What joins a toy robot's forearm to its upper arm is a pivot pin, pushed in by hand from the outer side on the assembly line and never taken out again. The forearm is a fork whose two 2.6 mm holes end in round dishes, 6.2 mm across and 1 mm deep, with floors 6.4 mm apart; between the cheeks a 3 mm tongue turns through 100° on a 2.7 mm hole, with a silicone ring of 2.5 mm bore round the pin. The hand pushes with no more than 0.1 N, but a child will twist and pull the arm, nothing may stand out of the inner dish, and 400,000 pins are needed a year.

No screw is needed for so small a load, so the pin snaps in. Acetal suits it: it springs back and slides well on the tongue. It is moulded complete.

The shank is 2.5 mm. A domed head, 4.6 mm across, bears in the outer dish. At the other end a barb 3.25 mm across catches the inner dish's floor with 0.05 mm of play, and the tip stays 0.05 mm below the forearm's side.

A full round barb would not pass a 2.6 mm hole however far its legs closed: at the slit's faces it is 3.06 mm wide. I flatten it to 1.5 mm, so each leg closes by 0.38 mm at the barb and 0.49 at the tip. The slit is 1.1 mm wide, so the tips do not meet. It is 5.6 mm deep, which leaves 4.7 mm of leg behind the barb: 1.5 × 0.7 × 0.38 / 4.7² is a strain of about 2%, which acetal stands once.

The part in build123d (millimetres):

```python
"""Blue elbow pin."""

import math
from build123d import *

DRAFT = 0.6
ELBOW_RING = 2.5
ELBOW_PIN, ELBOW_HEAD, ELBOW_W = ELBOW_RING, (4.6, 1.3), 8.4
ELBOW_BARB = (3.25, 0.9, 1.5)
ELBOW_SLIT = (1.1, 5.6)
BARREL_DISH = (6.2, 1)


def sin(degrees):
    return math.sin(math.radians(degrees))


def cos(degrees):
    return math.cos(math.radians(degrees))


def spot(axis, u, v, h):
    return Vector({"x": (h, u, v), "y": (u, h, v), "z": (u, v, h)}[axis])


def rect(u0, u1, v0, v1, r=0):
    return [(u0, v0, r), (u1, v0, r), (u1, v1, r), (u0, v1, r)]


def runs(points):
    """Each corner with the directions in which the outline reaches and leaves it."""
    for a, b, c in zip([points[-1], *points], points, [*points[1:], points[0]]):
        yield Vector(*b[:2]), (b[2] if len(b) > 2 else 0), Vector(b[0] - a[0], b[1] - a[1]).normalized(), Vector(c[0] - b[0], c[1] - b[1]).normalized()


def inset(points, by):
    sense = math.copysign(1, sum(a[0] * b[1] - a[1] * b[0] for a, b in zip(points, [*points[1:], points[0]])))
    out = []
    for p, r, come, go in runs(points):
        q = p + Vector(-come.Y - go.Y, come.X + go.X) * (sense * by / (1 + come.dot(go)))
        out.append((q.X, q.Y, r and max(r - by * sense * math.copysign(1, come.cross(go).Z), 0.1)))
    return out


def loop(axis, points, h, smooth=False):
    if smooth:
        way = (spot(axis, *points[1][:2], h) - spot(axis, *points[-1][:2], h)).normalized()
        return Wire([Edge.make_spline([spot(axis, *p[:2], h) for p in [*points, points[0]]], [way, way], scale=False)])
    bends = []
    for p, r, come, go in runs(points):
        half = come.get_angle(go) / 2
        cut = r * sin(half) / cos(half)
        bend = (p - come * cut, p + (go - come).normalized() * (r / cos(half) - r), p + go * cut) if r else (p,)
        bends.append([spot(axis, q.X, q.Y, h) for q in bend])
    edges = []
    for bend, following in zip(bends, [*bends[1:], bends[0]]):
        edges += [Edge.make_three_point_arc(*bend)] if len(bend) > 1 else []
        edges.append(Edge.make_line(bend[-1], following[0]))
    return Wire(edges)


def lens(axis, points, half, draft=DRAFT):
    """The outline drawn both ways from a parting plane through the origin."""
    far = inset(points, half * sin(draft) / cos(draft))
    return Solid.make_loft([loop(axis, far, -half), loop(axis, points, 0), loop(axis, far, half)], ruled=True)


def block(x0, x1, y0, y1, z0, z1):
    return Solid.make_box(abs(x1 - x0), abs(y1 - y0), abs(z1 - z0), Plane((min(x0, x1), min(y0, y1), min(z0, z1))))


def pin_seat(colour):
    """The seat of the pin's head, as x from the forearm's middle. The pin itself is drawn with x = 0 at this seat and its tip toward -x."""
    return ELBOW_W / 2 - BARREL_DISH[1] * (colour == "blue")


colour = "blue"

(d, h), (barb_d, barb_l, barb_w), (slit, deep) = ELBOW_HEAD, ELBOW_BARB, ELBOW_SLIT
catch = BARREL_DISH[1] - ELBOW_W / 2 - pin_seat(colour) - 0.05
tip = catch - barb_l
with BuildPart() as pin:
    with BuildSketch(Plane.XY):
        with BuildLine():
            Polyline((h, 0), (tip, 0), (tip, ELBOW_PIN / 2 - 0.1), (catch - 0.2, barb_d / 2), (catch, barb_d / 2), (catch, ELBOW_PIN / 2),
                     (0, ELBOW_PIN / 2), (0, d / 2), (0.6, d / 2))
            TangentArc((h, 0), (0.6, d / 2), tangent=(0, 1))
        make_face()
    revolve(axis=Axis.X)
    add(lens("z", rect(tip - 1, tip + deep, -slit / 2, slit / 2, slit / 2 - 0.05), ELBOW_PIN, -DRAFT), mode=Mode.SUBTRACT)
    add([block(tip - 1, catch, -d, d, side * barb_w / 2, side * d) for side in (-1, 1)], mode=Mode.SUBTRACT)  # flats, so that the barb passes the hole before the slit is shut

result = pin.part
```
